A metal piston must not touch the anodised bore of its cylinder. This part keeps them apart and carries the side load.

- Bore: 80.00 to 80.07 mm.
- Seat on the piston: 76.8 mm diameter, 5.1 mm wide. The piston opens there, so the part can be slid on from the end.
- Worst load: 520 N across the piston, at the end of a stroke.
- Sliding speed up to 0.7 m/s, greased at assembly.
- -20 to 80 °C; it must not jam in the bore when hot.
- Air may pass it, since separate seals hold the pressure.
- 10,000 a year.

Acetal slides well on an anodised bore and moulds accurately. The wall is 1.55 mm, which brings the outside to 79.9 mm on its seat and leaves 0.10 mm in the smallest bore. Because the ring is split and springs onto the seat, only this wall sets the play, and a moulded diameter slightly off does no harm.

The width is 4.9 mm, 0.2 mm less than the seat. Spread over 80 x 4.9 mm, 520 N comes to 1.3 MPa. That peak falls where the piston is stopping; wear still has to be tested.

The gap is 4 mm. From 20 to 80 °C the band grows by about 110e-6 x 60 x 242 = 1.6 mm along its length, so the gap stays open and the band cannot wedge itself in the bore. In the mould the gate lies opposite the gap.

The part in build123d (millimetres):

```python
"""Guide band. A split ring that springs onto its seat, so that only its wall, held to 0.03, sets the play in the bore."""

from build123d import *

BORE = 80
BAND_D, BAND_SEAT, BAND_W, BAND_GAP = 79.9, 76.8, 4.9, 4  # the gap stays open at 80 C

with BuildPart() as band:
    with BuildSketch():
        Circle(BAND_D / 2)
        Circle(BAND_SEAT / 2, mode=Mode.SUBTRACT)
        with Locations((0, BORE / 2)):
            Rectangle(BAND_GAP, 10, mode=Mode.SUBTRACT)
    extrude(amount=BAND_W / 2, both=True)

result = band.part
```
